The rear foot plate of an exoskeleton needs a grip on laboratory floors under about 1.2 kN. From the foot's centre, the left plate's corners lie at (mm outward, mm back) −52/−26, 73/−26, 73/25, 42/44, 48/104, 17/147.5, −17/147.5, −48/104 and −42/44; the right plate is its mirror image. Under the front edge lies a hinge leaf, 80 mm wide, reaching 18 mm back and 2 mm below the plate, and a 25 mm strap comes through slots 4 mm wide, 36 mm to each side, between 64 and 92 back, and leaves sideways under the plate. 80 soles a year.

The hinge decides the thickness. It hangs 2 mm below the plate, so a 3 mm sole keeps it 1 mm off the floor and adds little height under the wearer.

Rubber sheet gives the grip. It is laser-cut to the plate's own outline and glued on. As a flat piece it can be turned over, so one cut shape serves both feet and there is a single part to stock.

At the front a recess, 81 mm wide, ends 19 mm behind the hinge's axis, 1 mm clear of the leaf. At each side a notch, 30 mm long, runs from just inside the strap's slot out to the edge. The strap lies in it within the sole's thickness, instead of being trodden on.

CAD program (build123d, mm):

```python
"""Heel sole."""

from build123d import *

RIGHT, LEFT = -1, 1
SIDES = (RIGHT, LEFT)
THICK = 4
FOOT_IN = 62
DAMPER_Y = 138
POST_R = 9.5
POST_FOOT = 28
SOLE_TOP = 7
FOOT_BLOCK_W = 22
TOE_Y = -26
HINGE_L = 80
LEAF_W = 18
HEEL_STRAP_X, HEEL_STRAP = 36, (66, 90)  # the plate's slots for a strap over the instep, 4 wide: from centre to centre of their round ends


def outline(*corners):
    """A closed outline through corners (x, y) or (x, y, radius)."""
    with BuildSketch() as sketch:
        Polygon(*[c[:2] for c in corners], align=None)
        for x, y, radius in (c for c in corners if len(c) == 3):
            fillet(sketch.vertices().sort_by_distance((x, y, 0))[0], radius)
    return sketch.sketch


def symmetric(*half):
    """An outline from the corners of its +x half."""
    return outline(*half, *[(-c[0], *c[1:]) for c in reversed(half)])


def hinge_room(reach):
    """Round the toe hinge, as far as this each way from its axis."""
    w = HINGE_L / 2 + 0.5
    return symmetric((w, TOE_Y - reach, 0.5), (w, TOE_Y + reach, 0.5))


def heel_outline(side):
    wing, tongue, end = FOOT_IN + FOOT_BLOCK_W / 2, POST_FOOT / 2 + 3, DAMPER_Y + POST_R
    corners = [(-52, TOE_Y + 0.03), (wing, TOE_Y + 0.03), (wing, 25, 6), (42, 44, 20), (48, 104, 20), (tongue, end, 8), (-tongue, end, 8), (-48, 104, 20), (-42, 44, 60)]
    return outline(*[(side * x, *rest) for x, *rest in corners[::side]])


def flat_heel_sole():
    with BuildSketch() as sole:
        add(heel_outline(LEFT))
        add(hinge_room(LEAF_W + 1), mode=Mode.SUBTRACT)
        with Locations(*[(s * (HEEL_STRAP_X + 12), sum(HEEL_STRAP) / 2) for s in SIDES]):
            RectangleRounded(30, 30, 2, mode=Mode.SUBTRACT)  # the strap passes under the plate here
    return sole.sketch, []


with BuildPart() as sole:
    extrude(flat_heel_sole()[0], SOLE_TOP - THICK)

result = sole.part
```
